A rover's arm stands on a turret that turns on a slewing bearing. This part joins the bearing's inner ring to the turret plate above it.
- Datum: turret axis, z = 0 on the inner ring's top face.
- Inner ring: bore 35, eight M4 threads on a 45 circle.
- Turret plate: underside at z = 25, bore 35.2, the same eight screws, which pass through from above.
- A belt wheel with a bore of 56.2, from z = 3 to 17, is centred on this part.
- A bundle of leads 28 across runs up the axis.
- Loads: 50 N m tipping, 25 N m turning.
- One a year, outdoors in dust.

Everything here is round and shares one axis, so I turn it from 6061 bar and drill the eight holes afterwards.

A spigot of 34.96, 4 long, at each end centres bearing and plate, and leaves the screws only to clamp. The body between them is 25 high. Its outside of 56 slips into the belt wheel with 0.2 of play and leaves 3.25 of metal outside the 4.5 holes.

The bore is 30. That passes the 28 bundle and keeps the spigots' walls at about 2.5.

Strength isn't the issue: 50 N m on eight screws loads the worst one with 4 × 50 / (8 × 0.045) = 560 N, little for an M4. Aluminium keeps the faces flat under the screws, where a plastic spacer would creep and let the arm lean.

The part in FreeCAD (millimetres):

```python
"""Base hub."""

import math
import FreeCAD as App
import Part
from FreeCAD import Vector

CLEAR = {2: 2.4, 2.5: 2.9, 3: 3.4, 4: 4.5, 5: 5.5, 6: 6.6, 8: 9}
LEAD_IN = 0.4
BOX_H = 230
BOX_Z = 255
BOX_TOP = BOX_Z + BOX_H
DECK_T = 12
BASE_PLATE_T = 4
BASE_PLATE_Z = BOX_TOP + DECK_T
SLEW_BORE = 35
SLEW_H = 15
SLEW_INNER = 45
SLEW_Z = BASE_PLATE_Z + BASE_PLATE_T
BASE_HUB = 56
BASE_CABLE_WAY = 30
TURRET_Z = 541


def polar(radius, angle):
    return radius * math.cos(math.radians(angle)), radius * math.sin(math.radians(angle))


def circle_of(diameter, count, start=0):
    return [polar(diameter / 2, start + k * 360 / count) for k in range(count)]


def section(start, outside, inside, end):
    """The half section of a lathe piece, in the XZ plane."""
    points = [Vector(r, 0, z) for r, z in [*outside, (inside + LEAD_IN, end), (inside, end - LEAD_IN),
                                           (inside, start + LEAD_IN), (inside + LEAD_IN, start)]]
    return Part.Face(Part.makePolygon([*points, points[0]]))


TURRET_SCREWS = circle_of(SLEW_INNER, 8)
BASE_HUB_H = TURRET_Z - SLEW_Z - SLEW_H


def make_base_hub():
    start, end = -4, BASE_HUB_H + 4
    spigot, rim = (SLEW_BORE - 0.04) / 2, BASE_HUB / 2
    outside = [
        (spigot - LEAD_IN, start),
        (spigot, start + LEAD_IN),
        (spigot, 0),
        (rim - LEAD_IN, 0),
        (rim, LEAD_IN),
        (rim, BASE_HUB_H - LEAD_IN),
        (rim - LEAD_IN, BASE_HUB_H),
        (spigot, BASE_HUB_H),
        (spigot, end - LEAD_IN),
        (spigot - LEAD_IN, end),
    ]
    half = section(start, outside, BASE_CABLE_WAY / 2, end)
    body = half.revolve(Vector(0, 0, 0), Vector(0, 0, 1), 360)
    holes = [Part.makeCylinder(CLEAR[4] / 2, BASE_HUB_H + 2, Vector(x, y, -1)) for x, y in TURRET_SCREWS]
    return body.cut(holes)


result = make_base_hub()
Part.show(result)
```
